A robot stands on a post of 260 mm square tube, 1,198 mm high, with corners rounded to 16 mm. The post is welded to a square foot plate of 620 mm. When the arm is braked hard, the joint between them sees about 6.5 kN m from any side.

Please design the stiffener for that joint, one for each corner of the post, standing on the plate's diagonal. Measured from the post's centre, the post's corner lies at 177 mm and the plate's at 430 mm. The floor anchors sit midway along the plate's sides, 260 mm from the centre, and need room for a spanner. That makes 400 stiffeners a year, for indoor use.

On the diagonals the stiffeners stay 178 mm away from the anchors' centres, so a spanner has plenty of room.

Each is a tapering plate, 175 mm long at the foot and 580 mm high, almost half the height of the post. That leads the moment gradually from the post into the foot plate. If one opposite pair took all 6.5 kN m, each would press with about 12 kN, as their feet are centred some 545 mm apart. On the 12 by 160 mm that the inner corner's chamfer leaves, that is 6 MPa, so 12 mm S235 is plenty.

The tips are blunt, 20 mm high at the foot and 25 mm wide at the top, because a sharp point would melt away under the weld. The laser cuts the outline, and the plate is welded in and painted with the post.

The inner corner has a chamfer of 15 mm, which leaves room for the weld that runs round the post's foot. A square corner would stand on that bead: with legs of 8 mm, as thick as the post's wall, it would hold the stiffener 8 mm off the post or the foot plate.

CAD program (CadQuery, mm):

```python
"""Gusset, lying flat: x runs outward from the post's corner, and y up from the foot plate."""

import cadquery as cq

GUSSET_H, GUSSET_TOP, GUSSET_FOOT, GUSSET_T = 580, 25, 175, 12
GUSSET_SNIPE = 15  # its inner corner clears the weld round the post's foot

result = (
    cq.Workplane("XY")
    .polyline([
        (GUSSET_SNIPE, 0),
        (GUSSET_FOOT, 0),
        (GUSSET_FOOT, 20),
        (GUSSET_TOP, GUSSET_H),
        (0, GUSSET_H),
        (0, GUSSET_SNIPE),
    ])
    .close()
    .extrude(GUSSET_T)
    .faces(">Y")
    .edges(">X")
    .fillet(8)
)
```
